- Joins a door closer's spindle to its flat main arm, and holds the arm at its height. Datum: the arm's underside.
- Spindle: a 9.3 mm hardened square with its corners turned to 11.8 mm, 7.8 mm long. Its end face is 21.4 mm below the datum and is tapped M6.
- A fixed nut face lies 29.3 mm below the datum and must not be touched.
- Arm: mild steel, 20 mm wide and 5 mm thick, with a 9 mm hole on the axis. A countersunk M6 screw goes down through it into the spindle. Arm and hub become one unit at the factory.
- It passes through a 22 mm wide opening in a cover.
- Torque: 50 Nm, reversing. The fit on the square must always go together by hand.
- It is visible, so it needs a bright finish. 50,000 a year.

A plain 20 mm round, 29 mm long, fills the height and stays 0.3 mm off the nut face. It is cold formed from 16MnCr5 with the square socket in the same process, which avoids broaching a blind square.

The socket is 9.5 mm across flats and 7.6 mm deep, so its floor rests on the spindle's end and the screw clamps it there. The 0.2 mm of play covers the forming scatter and the chrome. Round the 1 mm corners 3.7 mm of wall remains. The socket is case hardened because the torque reverses on its flanks.

At the top an 8.9 mm spigot centres the arm. A raised ring, 16.3 mm in mean diameter and 1.4 mm wide, is projection welded to it. At 50 Nm it sees 50,000/(8.15 x 72) = 85 MPa in shear. The ring is left soft so that it welds soundly, and plating follows. A 6.6 mm hole passes the screw.

The part in CadQuery (millimetres):

```python
"""Hub, socket down. The solid's z = 0 is its lower end; the brief's datum, the arm's underside, is at z = HUB_L = 29."""

import cadquery as cq

COVER_H = 70
COVER_PLAY = 0.4
BORE_Z = (COVER_H + COVER_PLAY) / 2
SQUARE = 9.5
SQUARE_Z = 26.1
SPINDLE_Z = 33.9
HUB_D, HUB_Z, HUB_SPIGOT_D, HUB_SPIGOT_L, HUB_HOLE_D, SOCKET_R = 20, BORE_Z + SQUARE_Z + 0.2, 9, 1.3, 6.6, 1
ARM_Z = 90.5
HUB_RING_D = 16.3
RING_W = 1.4
RING_H = 0.5


def section(points):
    """Half section of a round piece from (diameter, z) corners."""
    return cq.Workplane("XZ").polyline([(d / 2, z) for d, z in points]).close()


def projection(d, z, root):
    """A weld ring of mean diameter d, from inside to outside: its land lies at z, its flanks run back to root.

    Drawn as it stands once welded: it is formed taller, by as much as the weld melts down.
    """
    return [(d - RING_W - 2 * RING_H, root), (d - RING_W, z), (d + RING_W, z), (d + RING_W + 2 * RING_H, root)]


HUB_L, SOCKET_L = ARM_Z - HUB_Z, BORE_Z + SPINDLE_Z - HUB_Z
HUB_SHOULDER = HUB_L - RING_H
HUB = [(0, 0), (HUB_D - 1, 0), (HUB_D, 0.5), (HUB_D, HUB_SHOULDER - 0.4), (HUB_D - 0.8, HUB_SHOULDER), *projection(HUB_RING_D, HUB_L, HUB_SHOULDER)[::-1],
       (HUB_SPIGOT_D - 0.1, HUB_SHOULDER), (HUB_SPIGOT_D - 0.1, HUB_L + HUB_SPIGOT_L), (0, HUB_L + HUB_SPIGOT_L)]

socket = cq.Workplane("XY").rect(SQUARE, SQUARE).extrude(SOCKET_L).edges("|Z").fillet(SOCKET_R)

hub = (
    section(HUB)
    .revolve(360, (0, 0, 0), (0, 1, 0))
    .cut(socket)
    .faces("<Z")
    .workplane(origin=(0, 0, 0))
    .hole(HUB_HOLE_D)
)

result = hub
```
